- Pushes and turns the cutter of a subsea pipe tapping machine. Datum: its lower end, z up.
- Runs through seals and a bush for a 100 mm bar, over a 1,829 mm stroke.
- Lower end: takes a nose piece with a spigot 70.5 mm across and 30 mm long, joined for good.
- Upper end: sits in a crosshead socket of 100.1 mm, from z 2,655 to its floor at z 2,775. The crosshead has two 14 mm oil holes at z 2,750, at 90° and 270° from X, and four lengthwise slots in its outside, at 0°, 90°, 180° and 270°, which any pin must miss.
- A 65 mm feed screw runs inside and displaces oil.
- 100 kN and 3,500 N m; peaks of 125 kN and 6,000 N m. Pressure differs by 100 bar across the wall.
- Gas and sea water below the seals.
- Order: 2 a year.

Seals fix the outside at 100 mm, and the screw needs a hollow core. A 15 mm wall leaves a 70 mm bore, 2.5 mm clear of the screw all round. At 6,000 N m the plain wall sees about 40 MPa in shear.

I saw the bar from ground 42CrMo4 hollow bar, 2,775 mm long, so its end bears on the socket's floor and pushes without loading any pin. Four 20 mm cross pins at z 2,710 take torque and pull. At peak each carries about 43 kN, or 138 MPa.

Two 14 mm vents match the crosshead's holes and let oil in and out as the screw moves. At the lower end a ground seat, 70.6 mm by 32 mm, centres the nose for welding.

The running surface gets 25 µm of hard chrome after the weld is tempered, then a bake to drive out hydrogen.

The model, in build123d:

```python
"""Boring bar."""

import math
from build123d import *

VENT_D = 14
VENT_ANGLES = (90, 270)
VENT_Z = 95
BAR_D = 100
BAR_WALL = 15
BAR_Z = 2660
NOSE_SEAT = (BAR_D - 2 * BAR_WALL + 0.6, 32)  # the nose's spigot centres it in this ground seat, and backs its weld
CROSSHEAD_Z = 5315
CROSSHEAD_SOCKET = 120
CROSSHEAD_PIN_Z = 55
CROSSHEAD_PIN = (20, 40)
UP, DOWN = (Align.CENTER, Align.CENTER, Align.MIN), (Align.CENTER, Align.CENTER, Align.MAX)
FLIP = Rot(180, 0, 0)


def polar(r, degrees):
    return r * math.cos(math.radians(degrees)), r * math.sin(math.radians(degrees))


def on(points, z, way=1):
    """Places on a face at height z that looks up (1) or down (-1)."""
    return [Pos(x, y, z) if way > 0 else Pos(x, y, z) * FLIP for x, y in points]


def facing(point, normal, x=None):
    return Plane(point, x_dir=x, z_dir=normal).location


def radial(r, z, angles):
    return [facing((*polar(r, a), z), (*polar(1, a), 0), (0, 0, 1)) for a in angles]


CROSSHEAD_PIN_ANGLES = FOOT_SCREW_ANGLES = SPINDLE_DOWEL_ANGLES = (45, 135, 225, 315)


def drilled(places, d, depth):
    with Locations(*places):
        Cylinder(d / 2, depth, align=DOWN, mode=Mode.SUBTRACT)


def disc(d, z0, z1, at=(0, 0), mode=Mode.ADD):
    with Locations((*at, z0)):
        Cylinder(d / 2, z1 - z0, align=UP, mode=mode)


def sleeve(bore, d, length):
    with BuildPart() as part:
        disc(d, 0, length)
        disc(bore, 0, length, mode=Mode.SUBTRACT)
    return part.part


with BuildPart() as part:
    add(sleeve(BAR_D - 2 * BAR_WALL, BAR_D, CROSSHEAD_Z + CROSSHEAD_SOCKET - BAR_Z))
    drilled(on([(0, 0)], 0, -1), *NOSE_SEAT)
    drilled(radial(BAR_D / 2, CROSSHEAD_Z + CROSSHEAD_PIN_Z - BAR_Z, CROSSHEAD_PIN_ANGLES), CROSSHEAD_PIN[0], BAR_WALL + 3)
    drilled(radial(BAR_D / 2, CROSSHEAD_Z + VENT_Z - BAR_Z, VENT_ANGLES), VENT_D, BAR_WALL + 3)

result = part.part
```
